Branches and hands must stay out of the rollers inside a sprayer's rubber track, so each side gets a cover; 100 a year. Seen from the side, with x from the hood's rear wall and z from the ground, the track's inner face runs round 109 mm radius at (133, 131) and 131 mm at (996, 153). A 104 mm bearing housing at the second point must be hidden. The cover's inner face lies at the track's outer edge, 510 mm from the centreline, where three 16 mm posts end at (282, 178), (555, 78) and (845, 128). A 16 mm tube will stiffen its rim from behind, centred on its edge, inside the moving track. The machine may be 530 mm wide on each side.

The outline follows the track like a smaller belt: 90 mm radius round (136, 129) and 119 mm round (996, 153), joined by tangents. Its edge stays at least 12 mm inside the track's inner face, so the rim tube, which reaches 8 mm beyond the edge, still clears the rubber by 4 mm. The front end reaches x 1115, well past the bearing housing at 1048. A smaller arc, 116 mm round (957, 154), hides the housing too, but its rim tube ends at 1081 and the track's inner face lies at 1127: the 46 mm between them let a hand in to the drive wheel, and the moving track can drag it to where the gap narrows to 4 mm. So the front arc shares its centre with the track's, which keeps the tube 4 mm from the rubber all round that end.

It is a flat 2 mm sheet of S235, cut by laser. Tube and posts give the stiffness, so the sheet needs no folds, and it adds only 2 mm to the machine's width. The posts are welded to its back, which leaves the outside without holes or screw heads for twigs to catch on.

The part in CadQuery (millimetres):

```python
"""Track cover, drawn flat in side view: y here is the height z from the ground, and the sheet's thickness runs along z."""

from math import asin, atan2, cos, degrees, hypot, radians, sin
import cadquery as cq

COVER_T = 2
COVER_ENDS = ((136, 129), 90, (996, 153), 119)  # the front arc lies 12 inside the track's, so that no hand passes the rim tube


def polar(r, angle):
    return r * cos(radians(angle)), r * sin(radians(angle))


def loop(a, ra, b, rb):
    """The way of a belt round two wheels, anticlockwise: the straight from a to b, the arc round b, the straight back, the arc round a."""
    along, lean = degrees(atan2(b[1] - a[1], b[0] - a[0])), degrees(asin((rb - ra) / hypot(b[0] - a[0], b[1] - a[1])))
    on = lambda c, r, angle: cq.Vector(*c) + cq.Vector(*polar(r, along + angle))
    return (
        cq.Workplane("XY")
        .moveTo(*on(a, ra, -90 - lean).toTuple()[:2])
        .lineTo(*on(b, rb, -90 - lean).toTuple()[:2])
        .threePointArc(on(b, rb, 0).toTuple()[:2], on(b, rb, 90 + lean).toTuple()[:2])
        .lineTo(*on(a, ra, 90 + lean).toTuple()[:2])
        .threePointArc(on(a, ra, 180).toTuple()[:2], on(a, ra, -90 - lean).toTuple()[:2])
        .close()
    )


cover = loop(*COVER_ENDS).extrude(COVER_T)

result = cover
```
